Design the body on which a 100 g classroom quadcopter carries everything and lands. Datum: ground, under the rotors' centre; nose −y; mm.

- Motors: cans 8.5 × 20, upright at (±51, ±35), feet at z 13. Their leads end in plugs of 5.2 × 2 section and run to the board.
- Board: underside z 25.3, on grommets of 3.2 bore at (±16.6, −28) and (±18.1, 18.2).
- Canopy: rim z 26.8, 48.4 wide, 2 mm screws at (±17.4, −39.9) and (±21.2, 24.6).
- Battery: 28 × 50 × 9, loaded from the tail. Its cap latches at x ±18, z 13.5.
- Guards: collars of 10.7 bore around the motors, z 9.1 to 16.5, keyed. Two ears on each, 1.6 thick and 2.3 apart, straddle the arm; their pegs and clips reach down at 5.95 to 9.9 from the motor's axis, and the clips hook under z 7.6.
- Sensors look down at (4.5, −22.6) and (−5, −22.6), a camera ahead at z 22.4. Plugs: USB left at y −11.6, battery aft at x −9.5; switch aft at x 3.5. Charging light: left at y 17.3.

Any motor may take 10 N in any direction. 3,000 a year.

One piece has to join four motors, a battery and a board at little mass, so I mould it in PC-ABS with tub walls of 1.1 to 1.5 mm.

Each arm is an upright web, at least 1.5 mm thick, on a 1.5 mm flange: the web for vertical load, the flange for sideways load. I estimate 27 MPa at the front root under 10 N sideways, to be tested. A 0.6 mm blend eases that root, and a rib carries the front web through the hollow shoulder to the tub.

Five pointed ribs, 8.34 mm across, grip each 8.5 mm can. The plug drops through a 6.4 mm hole below it. Leads lie in a channel under the flange and rise through floor slots.

The battery's bay leaves 0.35 mm at each side and 0.7 mm in height for swelling. It widens toward the tail, so one slide forms it. Side windows are open at the rim and need none. Eight toes meet the ground.

The model, in CadQuery:

```python
"""Frame."""

from math import cos, radians, tan
import cadquery as cq

DRAFT, RIB_DRAFT, SHUT_OFF = 1, 0.6, 3
WALL = 1.2
CRUSH_DEPTH, CRUSH_ANGLE, CRUSH_PRESS, CRUSH_CREST = 0.45, 40, 0.16, 0.02  # pointed ribs that grip the motors
ROTOR_X, ROTOR_Y = 51, 35
FRONT_ARM, REAR_ARM = 48, 37
BODY_HALF, NOSE_Y, TAIL_Y, TAIL_R = 24.2, -27.5, 27.6, 3
RIM_Z = 26.8
CANOPY_SCREWS = [(17.4, -39.9), (21.2, 24.6)]
KEEL_Z, BILGE_R, BOW_R, BOW_START = 7.6, 1.5, 19, -30.5
BOW_HALF, BOW_Y, BULKHEAD_Y, BULKHEAD_Z = 15, -32.3, -28.6, 12.3
WINDOW_Y, WINDOW_L, WINDOW_Z = [-11.6, 17.3], 8.8, 21.2  # on the left: the USB Micro-B socket, and the charging light
SENSOR_Y, SENSOR_WINDOW_W, SENSOR_WINDOW_L = -22.6, 24, 10.4
LEAD_X, LEAD_SLOT_W, LEAD_SLOT_L, LEAD_SLOT_Y = 20.2, 3.6, 7, [-1.4, 8.5]  # each motor's plug passes a floor slot of its own
POWER_X, POWER_NOTCH_W, POWER_NOTCH_Y, POWER_NOTCH_Z = -9.5, 11.4, 16.6, 18.9
SWITCH_X, SWITCH_NOTCH_W, SWITCH_NOTCH_Z = 3.5, 5, 21.4  # in the tail, between the rear propellers' discs
BOSS_D, BOSS_CORE, PILOT_Z = 4.6, 2.4, 20.6
DECK_Z, SHOULDER_R, SHOULDER_EDGE_R = 9.1, 3, 1
REAR_SHOULDER_Z, FRONT_SHOULDER_Z = 20.8, 19.5  # the front pair lies 1.3 lower, under the 10.6 x 8.5 overmould of a Micro-B plug
WEB, WEB_ROOT, WEB_BLEND_R, SHOULDER_RIB, SHOULDER_RIB_Y = 1.5, 32, 0.6, 0.9, -12.8
FRONT_WEB = [(0, 15.5), (6, 17.9), (10, 19), (17, 19.7), (25, 19.3), (WEB_ROOT, 19.2)]  # the crest: along the arm, and height
REAR_WEB = [(0, 18.5), (WEB_ROOT, 20.7)]
FRONT_SHOULDER = [(23.1, -25), (28.2, -23.8), (31.4, -17.5), (31.4, -9.2), (28.4, -5.4), (23.1, -1.8)]
REAR_SHOULDER = [(23.1, 4.9), (30.8, 14), (30.8, 20.8), (27, 23.8), (23.1, 24.1)]
SHOULDERS = [(FRONT_SHOULDER, FRONT_SHOULDER_Z), (REAR_SHOULDER, REAR_SHOULDER_Z)]
FRONT_FLANGE = [(-24.5, -10), (-14, -6), (0, -5), (0, 5), (-16, 4.2), (-34, 2.8)]  # both edges, along and across the arm
REAR_FLANGE = [(-31, -4.2), (-17, -4.7), (0, -5.5), (0, 5.5), (-14, 4.7), (-27, 5)]
CHANNEL_W, CHANNEL_Z, CHANNEL_RIB, CHANNEL_START, CHANNEL_END, NIB_D, NIBS = 3.2, 6, 1, 11.6, 26, 1.3, [13.5, 23]  # lead channel under the flange
FOOT_Z, SLEEVE_Z = 2.1, 22.3
FOOT_D, SLEEVE_D = 11.7, 10.8
KEY_W, KEY_R = 1.3, 6.3
TOE_R, TOE_L, FRONT_TOE, REAR_TOE = 5.7, 1.8, 115, 100
SEAT_PLAY, SEAT_RIBS = 0.05, 5
SEAT_HOLE_D, SEAT_FUNNEL = 6.4, 0.4  # the motor's plug drops through, turned any way; the ledge backs can and end plug
MOTOR_D = 8.5
MOTOR_L = 20
MOTOR_TOP = 33
MOTOR_Z = MOTOR_TOP - MOTOR_L
EAR_GAP, EAR_T, EAR_PEG, EAR_PLAY = 2.3, 1.6, (5.95, 7.6), 0.2  # each ear's peg stands in a slot of the flange, so the collar cannot spread
CLIP_REACH = 9.9
BOARD_Z = 25.3
BOARD_T = 1
BOARD_POSTS = [(16.6, -28), (18.1, 18.2)]
POST_D, SPIGOT_D = 4.8, 3.3
DAMPER_FLANGE = 0.9
DAMPER_SQUEEZE = 0.2
BOARD_TOP = BOARD_Z + BOARD_T
POST_Z = BOARD_Z - DAMPER_FLANGE + DAMPER_SQUEEZE
SPIGOT_Z = BOARD_TOP + DAMPER_FLANGE - DAMPER_SQUEEZE
CELL_W = 28
CELL_T = 9
CELL_Y = -16.2
BAY_Z, BAY_PLAY, BAY_SWELL, BAY_WALL, BAY_R = 9.1, 0.35, 0.7, 1, 1  # at the front stop; the bay widens toward the tail
BAY_WINDOW_W, BAY_WINDOW_L = 20, 19
CAP_W = 36
CAP_WALL = 1.1
CAP_Y = 27.75
CAP_Z = 13.45
LATCH_W = 6
LATCH_REACH = 1.55
LATCH_TRAVEL = 0.85
LATCH_PLAY = 0.1
CSK_PILOT = 1.6
PWA_PILOT = 1.35


def both_sides(points):
    return [(side * x, y) for x, y in points for side in (1, -1)]


def lean(height, angle=DRAFT):
    return height * tan(radians(angle))


def placed(solid, points):
    """Copies of a solid, one at each point."""
    return cq.Workplane().pushPoints(points).eachpoint(solid)


def arm_place(side, end):
    """The motor's axis, with x outward along the arm. side: 1 left, -1 right; end: -1 front, 1 rear."""
    angle = REAR_ARM if end > 0 else -FRONT_ARM
    return cq.Location((side * ROTOR_X, end * ROTOR_Y, 0), (0, 0, angle if side > 0 else 180 - angle))


def rectangle(width, length, radius=0):
    plan = cq.Sketch().rect(width, length)
    return plan.vertices().fillet(radius) if radius else plan


def polygon(points, inset, radius, corners):
    """A plan with straight sides, drawn in by an inset, its selected corners round."""
    outline = cq.Wire.makePolygon(points, close=True)
    if inset:
        outline = outline.offset2D(-inset, "intersection")[0]
    return cq.Sketch().face(outline).vertices(corners).fillet(radius - inset)


def body_plan(inset=0):
    """The body from above: round nose, straight flanks, square tail."""
    half, tail = BODY_HALF - inset, TAIL_Y - inset
    outline = (
        cq.Workplane()
        .moveTo(half, NOSE_Y)
        .lineTo(half, tail)
        .lineTo(-half, tail)
        .lineTo(-half, NOSE_Y)
        .threePointArc((0, NOSE_Y - half), (half, NOSE_Y))
        .close()
    )
    return cq.Sketch().face(outline.val()).vertices(">Y").fillet(TAIL_R - inset)


def turned(points):
    """A solid of revolution about z, from its (radius, z) outline."""
    return cq.Workplane("XZ").polyline(points).close().revolve(360, (0, 0, 0), (0, 1, 0))


def pin(z0, z1, d, angle=RIB_DRAFT):
    """A drafted round post or hole: d across at z1, growing toward z0."""
    return turned([(0, z0), (d / 2 + lean(abs(z1 - z0), angle), z0), (d / 2, z1), (0, z1)])


def drafted(plan, z0, z1, angle):
    """A plan raised (or sunk) from z0 to z1, its sides leaning in. plan: draws it for a given inset."""
    end = plan(lean(abs(z1 - z0), angle)).moved(cq.Location((0, 0, z1 - z0)))
    return cq.Workplane(origin=(0, 0, z0)).placeSketch(plan(0), end).loft(ruled=True)


def block(width, length, z0, z1, radius=0, angle=DRAFT):
    """A drafted rib or pocket: width x length at z0, narrowing toward z1."""
    return drafted(
        lambda inset: rectangle(width - 2 * inset, length - 2 * inset, radius - inset if radius else 0),
        z0, z1, angle,
    )


def crush_rib(z0, z1):
    """A rib whose narrow crest, on the z axis, yields before the wall behind it does. Its flanks have draft, its crest has none but a lead-in at z1."""
    tip = CRUSH_CREST / 2
    land = tip + lean(z1 - z0, RIB_DRAFT) / cos(radians(CRUSH_ANGLE / 2))
    spread = lean(CRUSH_DEPTH, CRUSH_ANGLE / 2)
    half = land + spread
    lead_in = (
        cq.Workplane("XZ")
        .polyline([(0, z1 - 1), (CRUSH_DEPTH - 0.1, z1), (0, z1)])
        .close()
        .extrude(half, both=True)
    )
    return (
        cq.Workplane(origin=(0, 0, z0))
        .polyline([(0, land), (0, -land), (CRUSH_DEPTH, -half), (CRUSH_DEPTH, half)])
        .close()
        .workplane(offset=z1 - z0)
        .polyline([(0, tip), (0, -tip), (CRUSH_DEPTH, -tip - spread), (CRUSH_DEPTH, tip + spread)])
        .close()
        .loft(ruled=True)
        .cut(lead_in)
    )


def keel_body(inset):
    """All that lies above the keel line, which sweeps up to the bow."""
    low, radius, top = KEEL_Z + inset, BOW_R - inset, KEEL_Z + BOW_R
    return (
        cq.Workplane("YZ")
        .moveTo(TAIL_Y + 5, top + 5)
        .lineTo(TAIL_Y + 5, low)
        .lineTo(BOW_START, low)
        .tangentArcPoint((BOW_START - radius, top), relative=False)
        .lineTo(BOW_START - radius, top + 5)
        .close()
        .extrude(BODY_HALF + 5, both=True)
    )


def tub_body(inset=0):
    """The tub as a solid; with an inset, the room inside it."""
    if inset:
        room = drafted(lambda more: body_plan(inset + more), RIM_Z, KEEL_Z, RIB_DRAFT)
        return room.intersect(keel_body(inset))
    tub = drafted(lambda more: body_plan(more - 0.1), KEEL_Z - 1, RIM_Z, RIB_DRAFT)
    return tub.intersect(keel_body(0)).edges().filter(is_bilge).fillet(BILGE_R)


def is_bilge(edge):
    """An edge between the tub's side and its bottom."""
    middle = edge.positionAt(0.5)
    across_floor = abs(middle.x) < 1 and middle.y < 0
    upright = abs(edge.tangentAt(0.5).z) > 0.999
    return middle.z < RIM_Z - 1 and not across_floor and not upright


def shoulder_body(points, z0, z1, inset=0):
    outer = cq.selectors.BoxSelector((BODY_HALF + 1, -100, -1), (100, 100, 1))
    shoulder = drafted(lambda more: polygon(points, inset + more, SHOULDER_R, outer), z0, z1, RIB_DRAFT)
    if not inset:
        shoulder = shoulder.faces(">Z").edges("not <X").fillet(SHOULDER_EDGE_R)
    return shoulder


def arm_body(flange, crest, toe_angle):
    """Flange, web, lead channel and motor sleeve of one arm, about the motor's axis."""
    foot, sleeve, hole = FOOT_D / 2, SLEEVE_D / 2, SEAT_HOLE_D / 2
    root = WEB / 2 + lean(REAR_SHOULDER_Z - DECK_Z, RIB_DRAFT)

    # web, whose crest falls toward the sleeve
    above_crest = (
        cq.Workplane("XZ")
        .spline([(-along, z) for along, z in crest])
        .lineTo(-WEB_ROOT, RIM_Z)
        .lineTo(0, RIM_Z)
        .close()
        .extrude(WEB, both=True)
    )
    arm = (
        cq.Workplane("YZ")
        .polyline([(-root, DECK_Z), (root, DECK_Z), (WEB / 2, REAR_SHOULDER_Z), (-WEB / 2, REAR_SHOULDER_Z)])
        .close()
        .extrude(-WEB_ROOT)
        .cut(above_crest)
    )

    arm = arm.union(
        cq.Workplane(origin=(0, 0, KEEL_Z))
        .moveTo(*flange[0])
        .threePointArc(flange[1], flange[2])
        .lineTo(*flange[3])
        .threePointArc(flange[4], flange[5])
        .close()
        .extrude(DECK_Z - KEEL_Z)
    )

    # two ribs make the channel, and their nibs pinch the 2.2 wide pair of leads to 1.9
    arm = arm.union(placed(
        block(CHANNEL_END - CHANNEL_START, CHANNEL_RIB, KEEL_Z, CHANNEL_Z),
        [(-(CHANNEL_START + CHANNEL_END) / 2, way * (CHANNEL_W + CHANNEL_RIB) / 2) for way in (1, -1)],
    ))
    arm = arm.union(placed(
        pin(KEEL_Z, CHANNEL_Z, NIB_D),
        [(-along, way * CHANNEL_W / 2) for along in NIBS for way in (1, -1)],
    ))

    # sleeve with three keys for the guard (a fourth runs into the web), and two toes under its foot
    arm = arm.union(turned([
        (0, FOOT_Z), (foot - lean(DECK_Z - FOOT_Z), FOOT_Z), (foot, DECK_Z), (sleeve, DECK_Z),
        (sleeve - lean(SLEEVE_Z - DECK_Z, RIB_DRAFT), SLEEVE_Z), (0, SLEEVE_Z),
    ]))
    keys = block(2 * KEY_R, KEY_W, DECK_Z, SLEEVE_Z, angle=RIB_DRAFT)
    arm = arm.union(keys).union(keys.rotate((0, 0, 0), (0, 0, 1), 90))
    toe = block(TOE_L, KEY_W, DECK_Z, 0, angle=RIB_DRAFT).translate((TOE_R, 0, 0))
    for way in (1, -1):
        arm = arm.union(toe.rotate((0, 0, 0), (0, 0, 1), way * toe_angle))

    # the motor's seat and its crush ribs with their lead-in, the funnel in its floor, the hollow foot and its notch to the channel
    arm = arm.cut(pin(SLEEVE_Z, MOTOR_Z, MOTOR_D + SEAT_PLAY))
    arm = arm.union(
        cq.Workplane()
        .polarArray((MOTOR_D - CRUSH_PRESS) / 2, 180, 360, SEAT_RIBS)
        .eachpoint(crush_rib(MOTOR_Z, SLEEVE_Z))
    )
    arm = arm.cut(pin(FOOT_Z, MOTOR_Z - WALL, MOTOR_D - 0.2, DRAFT))
    arm = arm.cut(turned([
        (0, MOTOR_Z), (hole + SEAT_FUNNEL, MOTOR_Z), (hole, MOTOR_Z - WALL / 2),
        (hole + lean(WALL / 2, SHUT_OFF), MOTOR_Z - WALL), (0, MOTOR_Z - WALL),
    ]))
    arm = arm.cut(block(4, CHANNEL_W + 0.2, FOOT_Z, KEEL_Z).translate((-foot, 0, 0)))

    # a slot on each side of the web takes the guard's peg and clip
    return arm.cut(
        cq.Workplane(origin=(0, 0, KEEL_Z))
        .pushPoints([(-(EAR_PEG[0] + CLIP_REACH) / 2, way * (EAR_GAP + EAR_T + EAR_PLAY / 2) / 2) for way in (1, -1)])
        .rect(CLIP_REACH - EAR_PEG[0] + 0.1, EAR_T + 1.5 * EAR_PLAY)
        .extrude(DECK_Z - KEEL_Z)
    )


def is_web_root(edge):
    """An upright edge where a left arm's web meets its shoulder."""
    middle = edge.positionAt(0.5)
    across = min(abs((arm_place(1, end).inverse * cq.Location(middle)).toTuple()[0][1]) for end in (-1, 1))
    return across < WEB and BODY_HALF < middle.x < ROTOR_X - FOOT_D and middle.z > DECK_Z and abs(edge.tangentAt(0.5).z) > 0.99


def bay_room(end):
    """The battery's room, from its front stop back to y = end."""
    width, height, grow = CELL_W + 2 * BAY_PLAY, CELL_T + BAY_SWELL, lean(end - CELL_Y, RIB_DRAFT)
    back = rectangle(width + 2 * grow, height + 2 * grow, BAY_R + grow)
    return (
        cq.Workplane("XZ", origin=(0, CELL_Y, BAY_Z + height / 2))
        .placeSketch(rectangle(width, height, BAY_R), back.moved(cq.Location((0, 0, CELL_Y - end))))
        .loft(ruled=True)
    )


def bay_body():
    """The bay as a solid: front stop, sides and roof follow its room."""
    front, back, floor = CELL_Y - BAY_WALL - 0.1, TAIL_Y - WALL / 2, KEEL_Z + WALL / 2
    half, roof, grow = CELL_W / 2 + BAY_PLAY + BAY_WALL + 0.1, BAY_Z + CELL_T + BAY_SWELL + BAY_WALL, lean(back - CELL_Y, RIB_DRAFT)
    points = [(half, front), (half + grow, back), (-half - grow, back), (-half, front)]
    above_roof = (
        cq.Workplane("YZ")
        .polyline([(front, roof), (back, roof + grow), (back, RIM_Z), (front, RIM_Z)])
        .close()
        .extrude(CELL_W, both=True)
    )
    return drafted(lambda inset: polygon(points, inset, BAY_R, "<Y"), floor, roof + grow, RIB_DRAFT).cut(above_roof)


def latch_slots(end):
    """The two slots in the tail that take the cap's latches, out to y = end. Their inner edges stop the latches."""
    inner, outer = CAP_W / 2 - CAP_WALL - LATCH_TRAVEL, CAP_W / 2 + LATCH_PLAY
    return (
        cq.Workplane("XZ", origin=(0, CAP_Y - LATCH_REACH, 0))
        .pushPoints(both_sides([((inner + outer) / 2, CAP_Z)]))
        .rect(outer - inner, LATCH_W + 3 * LATCH_PLAY)
        .extrude(CAP_Y - LATCH_REACH - end)
    )


def make_frame():
    floor = KEEL_Z + WALL

    # left arms, blended into their hollow shoulders, mirrored to the right
    front_arm = arm_body(FRONT_FLANGE, FRONT_WEB, FRONT_TOE).val().moved(arm_place(1, -1))
    rear_arm = arm_body(REAR_FLANGE, REAR_WEB, REAR_TOE).val().moved(arm_place(1, 1))
    frame = cq.Workplane(obj=front_arm).union(cq.Workplane(obj=rear_arm))
    for shoulder, top in SHOULDERS:
        frame = frame.union(shoulder_body(shoulder, KEEL_Z, top))
    frame = frame.edges().filter(is_web_root).fillet(WEB_BLEND_R)
    for shoulder, top in SHOULDERS:
        frame = frame.cut(shoulder_body(shoulder, CHANNEL_Z, top - WALL, WALL))

    # a rib carries the front web on through its shoulder to the tub
    span = max(x for x, _ in FRONT_SHOULDER) - BODY_HALF
    rib = block(span, SHOULDER_RIB + 0.2, FRONT_SHOULDER_Z - WALL, KEEL_Z, angle=RIB_DRAFT)
    frame = frame.union(rib.translate((BODY_HALF + (span - WALL) / 2, SHOULDER_RIB_Y, 0)))
    frame = frame.mirror("YZ", union=True)

    frame = frame.union(tub_body()).cut(tub_body(WALL))

    # screw bosses, board posts, and the bulkhead between the front posts
    frame = frame.union(
        block(2 * BOARD_POSTS[0][0], WALL, KEEL_Z, BULKHEAD_Z)
        .translate((0, BULKHEAD_Y, 0))
        .union(placed(pin(KEEL_Z, RIM_Z, BOSS_D), both_sides(CANOPY_SCREWS[:1])))
        .intersect(tub_body(WALL / 2))
    )
    frame = frame.union(placed(pin(floor, RIM_Z, BOSS_D), both_sides(CANOPY_SCREWS[1:])))

    # the battery's bay, tied to the rear posts, with a window in its roof
    tie = block(2 * BOARD_POSTS[1][0], POST_D - 0.4, floor, BAY_Z + CELL_T, angle=RIB_DRAFT)
    frame = (
        frame.union(bay_body())
        .union(tie.translate((0, BOARD_POSTS[1][1], 0)))
        .cut(bay_room(CAP_Y))
        .cut(latch_slots(CAP_Y))
        .cut(block(BAY_WINDOW_W, BAY_WINDOW_L, RIM_Z, BAY_Z + CELL_T, 3))
    )

    posts, screws = both_sides(BOARD_POSTS), both_sides(CANOPY_SCREWS)
    frame = (
        frame.union(placed(pin(floor, POST_Z, POST_D), posts))
        .union(placed(pin(POST_Z, SPIGOT_Z, SPIGOT_D - 0.1), posts))
        .cut(placed(pin(SPIGOT_Z, PILOT_Z, PWA_PILOT), posts))
        .cut(placed(pin(RIM_Z, PILOT_Z, CSK_PILOT - 0.05), screws))
        .cut(placed(pin(KEEL_Z, PILOT_Z - WALL, BOSS_CORE), screws + posts))
    )

    # open bow and side windows
    bow = block(2 * BOW_HALF + 0.2, 24, RIM_Z, KEEL_Z - 1, 2, SHUT_OFF)
    frame = frame.cut(bow.translate((0, BOW_Y - 12, 0)))
    frame = frame.cut(placed(block(4, WINDOW_L, RIM_Z, WINDOW_Z), both_sides([(BODY_HALF, y) for y in WINDOW_Y])))

    # tail: notches for the battery plug and the switch's slider
    power_notch = block(POWER_NOTCH_W, 2 * (TAIL_Y - POWER_NOTCH_Y), RIM_Z, POWER_NOTCH_Z)
    switch_notch = block(SWITCH_NOTCH_W, 4, RIM_Z, SWITCH_NOTCH_Z)
    frame = frame.cut(power_notch.translate((POWER_X, TAIL_Y, 0)))
    frame = frame.cut(switch_notch.translate((SWITCH_X, TAIL_Y, 0)))

    # floor: sensor window, and a slot for each motor's leads
    sensor_window = cq.Workplane().rect(SENSOR_WINDOW_W, SENSOR_WINDOW_L).extrude(-WALL).edges("|Z").fillet(3)
    lead_slot = cq.Workplane().rect(LEAD_SLOT_W, LEAD_SLOT_L).extrude(-WALL).edges("|Z").fillet(1)
    frame = frame.cut(sensor_window.translate((0, SENSOR_Y, floor)))
    return frame.cut(placed(lead_slot.translate((0, 0, floor)), both_sides([(LEAD_X, y) for y in LEAD_SLOT_Y])))


result = make_frame()
```
